- One side of a rocker through which a spring lifts a breaker's contact carrier open.
- Datum: the rocker's axis, with the contacts open. The spring's M5 post sits 17.2 mm behind and 18.9 mm above; its other end is fixed 12.2 mm ahead and 34.6 mm above.
- A 12 mm roller on the carrier rests on this part, its centre 18.1 mm behind and 14.7 mm below the axis. Closing takes it to 24.3 mm behind and 49.9 mm below, and up to 2.2 mm lower in overtravel. It must stay supported throughout.
- The plate is brazed on a tube end of 10.8 mm diameter, against a shoulder. A fixed plate stands 3.5 mm from that shoulder.
- Spring pull: 18 N open, about 70 N closed.
- Made 3,000 times a year.

The job is a bell crank with a long arm for the roller and a short one for the spring. Forces are small: closed, the roller presses on each plate with about 26 N. A 3 mm steel plate, laser-cut, is ample and leaves 0.5 mm to the fixed plate beside it.

The roller's contact point runs from 23 to about 57 mm from the axis, so the tail is 61 mm long. Its upper edge is straight, 5.6 mm below the axis in the plate's own frame, and the roller rolls along it without a step. The tail tapers from about 11 mm deep at its root to 6 mm at the end.

The head stands roughly square to the tail and has a 5.5 mm hole for the spring's post, 25.5 mm from the axis. The hub hole is 11 mm, which leaves 0.2 mm on the tube for brazing metal.

CAD program (CadQuery, mm):

```python
"""Rocker plate. A bell crank: the spring pulls its head, and its tail lifts the carrier's roller

Drawn about the rocker's axis with the tail level, y to the back and z up.
With the contacts open, the plate stands turned by 40 degrees from this, tail down.
"""

from math import cos, radians, sin
import cadquery as cq

M5_CLEAR = 5.5
BRAZE_PLAY = 0.2
PLATE_T = 3
PIVOT = (109, 87)
STROKE = 20
LIFT_PIN_AT = (103, 0)
RING_D = 12
ROCKER_ON_CARRIER = (91, 20)
TUBE_SPIGOT = 10.8
ROCKER_TILT = -40
ROCKER_POST = (1, 25.5)
ROCKER_TAIL = 61


def turned(point, angle, origin=(0, 0)):
    """A point of a frame that stands at origin, turned by angle."""
    c, s = cos(radians(angle)), sin(radians(angle))
    return (origin[0] + point[0] * c - point[1] * s, origin[1] + point[0] * s + point[1] * c)


def less(a, b):
    return (a[0] - b[0], a[1] - b[1])


def on_carrier(point):
    return turned(point, STROKE, PIVOT)


LIFT_PIN, ROCKER = map(on_carrier, (LIFT_PIN_AT, ROCKER_ON_CARRIER))


def plate(corners, holes, thickness=PLATE_T):
    """A flat piece across x, from corners (u, v, radius), with holes (place, diameter)."""
    part = cq.Workplane("YZ").polyline([corner[:2] for corner in corners]).close().extrude(thickness)
    for u, v, radius in corners:
        if radius:
            part = part.edges(cq.selectors.NearestToPointSelector((thickness / 2, u, v))).fillet(radius)
    for place, diameter in holes:
        part = part.cut(cq.Workplane("YZ").moveTo(*place).circle(diameter / 2).extrude(thickness))
    return part


cam = turned(less(LIFT_PIN, ROCKER), -ROCKER_TILT)[1] - RING_D / 2
u, v = ROCKER_POST
corners = [(-12, -8, 10), (8, cam - 11, 10), (ROCKER_TAIL, cam - 6, 2), (ROCKER_TAIL, cam, 2), (13, cam, 3), (u + 5, v + 6, 5), (u - 5, v + 6, 5)]

result = plate(corners, [((0, 0), TUBE_SPIGOT + BRAZE_PLAY), (ROCKER_POST, M5_CLEAR)])
```
